- The axle of a worm-driven joint in a robot hand; six joints use it, so 60,000 a year.
- Datum: the joint's middle plane.
- Two metal cheeks hold it, from 4.7 to 6.2 mm on each side, both reamed 2.98 mm. The near one has a countersunk mouth, 3.4 mm across.
- At five joints a bronze bush with a 3.0 mm bore, 9.2 mm long, swings between them through up to 93°. At the sixth the cheeks and this part swing together in two short bushes; there the far cheek runs on to 7.6 mm, with a well 4.5 mm across round the bore, down to about 6.2 mm.
- Load: 945 N across the axis at standstill, spread along the bush.
- It goes in from the near side and must not work loose, turn with the bush or squeeze the cheeks together.
- The next finger's bracket begins about 5 mm away.
- Grease, indoors; it has to come out for service with hand tools.

The load bends the axle between its cheeks: 945 / 2 × (5.45 - 2.3) = 1,490 N mm, or about 590 MPa on a 2.96 mm shank. That calls for hardened steel, so it is 420, cold headed with its slot, hardened, and ground on shank and collar.

No thread carries the joint's load. The plain shank sits in the far cheek with 0.02 mm of play. Under the head a 3.0 mm collar is tight in the near cheek, which keeps the pin from turning with the bush. The countersunk head stops it and stands only 0.2 mm proud.

The far end is tapped M1.6 for a small keeper screw. It ends 0.05 mm outside the cheek, so the keeper tightens against the pin and leaves the cheeks unsqueezed. At the sixth joint it ends in the well instead, just clear of the floor, and the keeper's head, 4 mm across and 0.5 mm high, fits in there with it. The tapped hole stops short of the middle, where bending is greatest. For service the keeper comes out and the pin is pushed back. A finger's bracket is first unscrewed from the palm, since the 5 mm beside it is too little for a pin 12.65 mm long or for a screwdriver.

The part in CadQuery (millimetres):

```python
"""Pivot screw. Its tapped end lies at z = 0, and the joint's middle plane at z = 6.25."""

import cadquery as cq

COARSE = {1.4: 0.3, 1.6: 0.35, 2: 0.4, 2.5: 0.45, 3: 0.5}
SHAFT_PLAY = 0.04
PIVOT_D, PIVOT_HEAD_D, PIVOT_PROUD, PIVOT_SLOT_W, PIVOT_SLOT_DEPTH = 3, 3.4, 0.2, 0.5, 0.6
CHEEK_IN = 4.7
CHEEK_OUT = 6.2
PIVOT_END = CHEEK_OUT + 0.05
KEEPER_D = 1.6
KEEPER_L = 3


def turned(profile):
    """The profile (radius, z) revolved about z."""
    return cq.Workplane("XZ").polyline(profile).close().revolve(360, (0, 0, 0), (0, 1, 0))


def keeper_bore_profile():
    """What the drill and the tap take away for the keeper screw."""
    r, lead, depth = KEEPER_D / 2, (KEEPER_D + 0.2) / 2, KEEPER_L + 0.6
    tap_drill = round(KEEPER_D - COARSE[KEEPER_D], 2)
    # A blind thread's core hole runs three pitches further.
    drilled_depth = depth + 3 * COARSE[KEEPER_D]
    return [
        (0, -0.3),
        (lead, -0.3),
        (lead, 0),
        (r, lead - r),
        (r, depth),
        (tap_drill / 2, depth),
        (tap_drill / 2, drilled_depth),
        (0, drilled_depth + 0.18 * tap_drill),
    ]


def pivot_profile():
    """The pivot screw, from its tapped end: shank, the collar that is tight in the near cheek, and the countersunk head."""
    shank, collar, head = (PIVOT_D - SHAFT_PLAY) / 2, PIVOT_D / 2, PIVOT_HEAD_D / 2
    inner, outer = PIVOT_END + CHEEK_IN, PIVOT_END + CHEEK_OUT
    return [
        (0, 0),
        (shank - 0.15, 0),
        (shank, 0.2),
        (shank, inner),
        (collar, inner + 0.1),
        (collar, outer + collar - head),
        (head, outer),
        (head, outer + PIVOT_PROUD),
        (0, outer + PIVOT_PROUD),
    ]


slot = (
    cq.Workplane("XY", origin=(0, 0, PIVOT_END + CHEEK_OUT + PIVOT_PROUD))
    .rect(2 * PIVOT_D, PIVOT_SLOT_W)
    .extrude(-PIVOT_SLOT_DEPTH)
)

screw = turned(pivot_profile()).cut(slot).cut(turned(keeper_bore_profile()))

result = screw
```
